Where the mains enters a machine at the rear, its terminals must be closed in between the outer panel and the wall of the switchgear room. The panel's inner face and that wall are 158 mm apart, and the panel comes off for service, taking this part with it. From the centre of a 110 x 56 mm cable opening in the wall, the panel carries a cable gland 68 mm to one side, and a main switch with shrouded terminals 30 mm and an earth screw 78 mm to the other, all at the same height. The nuts are 26 mm across flats, the switch reaches 55 mm inward, and the earth lug hangs down 22 mm. A 14 mm cable turns back inside at a radius of 45 mm. Other openings in the panel begin 230 mm away. Dust must stay out and fingers must not reach live parts. 300 a year.

Four closed walls between two flat faces are a piece of tube. I saw 200 x 100 x 3 mm steel tube to 156 mm and weld one end to the panel's inner face. The weld also earths it through the panel.

The other end has to meet the wall each time the panel is put back, and two steel faces would never close evenly. The length therefore leaves 2 mm for a foam strip that is pressed between tube and wall.

Inside, the tube measures 194 x 94 mm and is centred on the cable opening. The gland's nut reaches 83 mm from the centre and the earth lug 84, and the wall stands at 97. The height leaves 47 mm below the centre for the lug and its wire. The 156 mm of depth lets the cable pass behind the switch and turn back to its terminals. Nothing is drilled: all openings are in the panel and the wall.

The tube guards the terminals only while the panel is on. With the panel off its end is open, and the switch's incoming terminals stay live even when it is switched off. Their shrouds must then keep fingers out, and the supply must be cut off ahead of the machine before the panel is loosened.

CAD program (build123d, mm):

```python
"""Mains box. Closes gland and main switch in, from the rear panel to the switchgear's room.

Drawn where it stands in the machine: the origin is on the floor, at the middle of the machine's front edge, with y to the rear and z up.
The centre of the wall's cable opening is at x 300, z 520, on the wall's face at y 4240; the gland lies toward -x.
"""

import math
from itertools import pairwise
from build123d import *

X, Y, Z = Vector(1, 0, 0), Vector(0, 1, 0), Vector(0, 0, 1)
CUT = Mode.SUBTRACT


def pair(half, middle=0):
    return [middle - half, middle + half]


LENGTH = 4400
SKIN = 2
STOUT = 3
BAY_Y = (3480, 4240)
SEAL_T = 2
MAINS_X = 300
MAINS_Z = 520
MAINS_BOX = (200, 100)
MAINS_BOX_R = 6
WAYS = {"X": X, "Y": Y, "Z": Z}


def across(axis, at=0):
    """The sketch plane across an axis. Its coordinates are y, z for X; x, z for Y; x, y for Z."""
    return {"X": Plane.YZ.offset(at), "Y": Plane.XZ.offset(-at), "Z": Plane.XY.offset(at)}[axis]


def outline(points):
    """A face through the points; a third number rounds that corner."""
    corners, marks = [Vector(p[0], p[1]) for p in points], []
    for k, (p, at) in enumerate(zip(points, corners)):
        a, b = (corners[k - 1] - at).normalized(), (corners[(k + 1) % len(corners)] - at).normalized()
        r, half = p[2] if len(p) > 2 else 0, math.radians(a.get_angle(b)) / 2
        marks.append((at + a * (r / math.tan(half)), at + (a + b).normalized() * (r / math.sin(half) - r), at + b * (r / math.tan(half))) if r else (at,))
    arcs = [Edge.make_three_point_arc(*m) for m in marks if len(m) == 3]
    lines = [Edge.make_line(m[-1], n[0]) for m, n in pairwise([*marks, marks[0]]) if (m[-1] - n[0]).length > 1e-6]
    return Face(Wire(lines + arcs))


def prism(axis, points, span, mode=Mode.ADD):
    """An outline across an axis, extruded over a span."""
    return extrude(across(axis, min(span)) * outline(points), amount=abs(span[1] - span[0]), dir=WAYS[axis], mode=mode)


def rect(us, vs, r=0):
    return [(us[0], vs[0], r), (us[1], vs[0], r), (us[1], vs[1], r), (us[0], vs[1], r)]


def tube(axis, us, vs, wall, r, span):
    prism(axis, rect(us, vs, r), span)
    prism(axis, rect((us[0] + wall, us[1] - wall), (vs[0] + wall, vs[1] - wall), r - wall), span, CUT)


with BuildPart() as part:
    tube("Y", pair(MAINS_BOX[0] / 2, MAINS_X), pair(MAINS_BOX[1] / 2, MAINS_Z), STOUT, MAINS_BOX_R, (BAY_Y[1] + SEAL_T, LENGTH - SKIN))

result = part.part
```
